Clamp a soft suction mouth to the floor pan of a robot vacuum, and lead its air up into a removable dust bin: that is this part's job. The datum is the middle of the opening's straight rear edge, on the pan's upper face, with y forward. The opening is 58 mm wide and 5.6 mm deep in the middle, its front bowed to 176 mm radius. The mouth's sealing bead, 1 mm wide and of 65 Shore A, runs 2.5 mm outside it, stands 1.8 mm high and wants 0.35 mm of squeeze. Three posts, 4.8 mm across and 5 mm high, with pilots for 2.2 mm screws, stand at (±44, 1.6) and (0, 25). The bin's floor comes down to 7.0 mm. Its chimney has a bore 1.4 mm larger than the opening all round, up to 12 mm. The frame sees dust and suction; 200,000 are made a year.

Five screws have to load a long bead evenly, so stiffness between them matters most. I mould the frame in ABS as a 1.6 mm plate resting on the posts, with its top at 6.6 mm, 0.4 mm under the bin.

A 1.6 mm wall runs down from the plate along the line of the bead and ends 1.45 mm above the pan, which gives the 0.35 mm squeeze as long as the frame and the pan stay flat. With the plate it forms an angle section, far stiffer than a flat ring. Walls of 1.2 mm run on round each post and stiffen the ears, whose side screws stand 44 mm out.

On the three posts alone, the frame would be too weak to stay flat. At about 4 MPa the bead pushes up with at least 4 x 1 x 0.35 / 1.8 = 0.8 N/mm, some 105 N over its 135 mm; between the side screws, 88 mm apart, that would bow the frame (about 230 mm⁴ with its collar, ABS at 2300 MPa) by 0.5 mm with its ends held rigidly and by 2.2 mm with them free. The middle would so lose more than half of its squeeze and might leak. Two more 2.2 mm screws, 6.5 mm long, therefore hold down the middle of both long sides. They come up through the pan at (0, -6.5) and (0, 12), since the bin leaves no room for heads on the plate, and bite in bosses under it, 4.8 mm across and 5 mm high. A rib ties the rear boss, on an ear 8 mm wide, to the bead's wall, and a web ties the front one to the walls of its ear; the frame's bow then stays under 0.1 mm. I ask the pan's designer for a 2.6 mm hole at each of the two places; the screws' heads stand out 1.8 mm below the pan. The pan, a flat 1.6 mm, is limper than the frame and bows away from it. The squeeze halfway between the screws is therefore still to be measured on the first mouldings, and the pan needs ribs along the bead if it falls short.

Above the plate a collar, 1.2 mm thick and 4.8 mm high, enters the bin's chimney with 0.2 mm of clearance. This lap limits leakage without a seal that would wear. A 0.6 mm chamfer at its top guides the bin on.

The part in build123d (millimetres):

```python
"""Inlet frame. The brief's datum lies at (0, -3, 8.6) here; z counts up from the room's floor."""

from math import atan2, degrees, hypot
from build123d import *

CUT, KEEP = Mode.SUBTRACT, Mode.INTERSECT
WALL = 1.6
THIN = 1.2
DRAFT = 1
FINE_DRAFT = 0.6
LEAD_IN = 0.3
SMALL_SCREW = (2.2, 6.5, 1.75, 2.6, 4.8)
BODY_R = 115
BELLY_Z = 7
FLOOR_Z = BELLY_Z + WALL
INLET_HALF = 29
INLET_DEPTH = 5.6
INLET_R = 176
INLET_Y = -3
FLANGE_T = 1.2
FLANGE_SQUEEZE = 0.35
FRAME_Z = 13.6
FRAME_COLLAR_Z = 20
BEAD_AT = 2.5
BEAD_H = 0.6
FRAME_SCREWS = [(-44, -1.4), (44, -1.4), (0, 22)]
HOLD_DOWNS = [(0, -9.5), (0, 9)]  # their screws come from below, as the bin lies close above


def level(z):
    return Plane.XY.offset(z)


def pull(amount, angle=DRAFT, mode=Mode.ADD):
    """Extrudes the last sketch up or down, narrowing by the draft angle."""
    drafted = []
    for prism in extrude(amount=amount, mode=Mode.PRIVATE).solids():
        root = prism.faces().sort_by(Axis.Z)[0 if amount > 0 else -1].center()
        sides = [f for f in prism.faces() if abs(f.normal_at().Z) < 0.01]
        drafted.append(prism.draft(sides, Plane(root, z_dir=(0, 0, amount)), angle))
    add(drafted, mode=mode)


def spin(corners, at=((0, 0),), mode=Mode.ADD, rounds=()):
    """Revolves (radius, z) corners about upright axes; rounds: (corner number, radius)."""
    with BuildSketch(Plane.XZ) as section:
        Polygon(*corners, align=None)
        for k, radius in rounds:
            fillet(section.vertices().sort_by_distance((*corners[k], 0))[0], radius)
    body = revolve(section.sketch, Axis.Z, mode=Mode.PRIVATE)
    with Locations(*at):
        add(body, mode=mode)


def hole(d, mouth, end, at=((0, 0),), lead=LEAD_IN):
    """A straight pin hole with a lead-in at its mouth."""
    way = 1 if end > mouth else -1
    entry = [(d / 2 + lead, mouth), (d / 2, mouth + way * lead)] if lead else [(d / 2, mouth)]
    spin([(0, mouth), *entry, (d / 2, end), (0, end)], at, CUT)


def bars(spans):
    """Rectangles (x0, x1, y0, y1) as one sketch."""
    with BuildSketch() as plan:
        for x0, x1, y0, y1 in spans:
            with Locations(((x0 + x1) / 2, (y0 + y1) / 2)):
                Rectangle(abs(x1 - x0), abs(y1 - y0))
    return plan.sketch


def ears(places, d, toward):
    """Round-ended screw ears, each running to its point on the body."""
    with BuildSketch() as plan:
        for (x, y), (u, v) in zip(places, toward):
            with Locations(((x + u) / 2, (y + v) / 2)):
                SlotCenterToCenter(hypot(u - x, v - y), d, rotation=degrees(atan2(v - y, u - x)))
    return plan.sketch


def inlet(grow):
    """The floor inlet: straight behind, bowed in front."""
    with BuildSketch() as plan:
        with Locations((0, INLET_Y + INLET_DEPTH - INLET_R)):
            Circle(INLET_R + grow)
        add(bars([(-INLET_HALF - grow, INLET_HALF + grow, INLET_Y - grow, BODY_R)]), mode=KEEP)
        fillet([v for v in plan.vertices() if abs(v.X) > 1], 1.2 + grow)
    return plan.sketch


roots, skirt = [(x / 2, y) for x, y in FRAME_SCREWS[:2]] + [(0, INLET_Y + INLET_DEPTH / 2)], SMALL_SCREW[4] + 0.5
with BuildPart() as frame:
    with BuildSketch(level(FRAME_Z)):
        add(inlet(BEAD_AT + WALL / 2 + 0.1))
        add(ears(FRAME_SCREWS, skirt + 2 * THIN + 0.2, roots))
        add(ears(HOLD_DOWNS[:1], 8, roots[2:]))
        add(inlet(0), mode=CUT)
    extrude(amount=WALL)
    # The wall that presses the bead runs on round each post and stiffens its ear
    with BuildSketch(level(FRAME_Z)):
        add(ears(FRAME_SCREWS, skirt + 2 * THIN, roots))
        add(ears(FRAME_SCREWS, skirt, roots), mode=CUT)
        add(inlet(BEAD_AT + WALL / 2))
        add(inlet(BEAD_AT - WALL / 2), mode=CUT)
    pull(FLOOR_Z + FLANGE_T + BEAD_H - FLANGE_SQUEEZE - FRAME_Z)
    with BuildSketch(level(FRAME_Z + WALL)):
        add(inlet(THIN))
        add(inlet(0), mode=CUT)
    pull(FRAME_COLLAR_Z - FRAME_Z - WALL, FINE_DRAFT)
    chamfer(frame.faces().sort_by(Axis.Z)[-1].outer_wire().edges(), 0.6)
    hole(SMALL_SCREW[3], FRAME_Z, FRAME_Z + WALL, FRAME_SCREWS, 0)
    # Bosses that hold down the long sides: a rib ties the rear one to the bead's wall, a web the front one to its ear's walls
    (_, rear), (_, front) = HOLD_DOWNS
    boss_r, pilot_r, web = SMALL_SCREW[4] / 2, SMALL_SCREW[2] / 2, (skirt + THIN) / 2
    with BuildSketch(level(FRAME_Z)):
        add(bars([(-THIN / 2, THIN / 2, rear, INLET_Y - BEAD_AT), (-web, web, front - WALL, front + WALL)]))
    pull(-3)
    spin([(0, FLOOR_Z), (boss_r - 0.05, FLOOR_Z), (boss_r, FRAME_Z), (0, FRAME_Z)], HOLD_DOWNS)
    spin([(0, FLOOR_Z), (pilot_r + LEAD_IN, FLOOR_Z), (pilot_r + 0.03, FLOOR_Z + LEAD_IN), (pilot_r - 0.03, FRAME_Z + 0.4), (0, FRAME_Z + 0.4)], HOLD_DOWNS, CUT)

result = frame.part
```
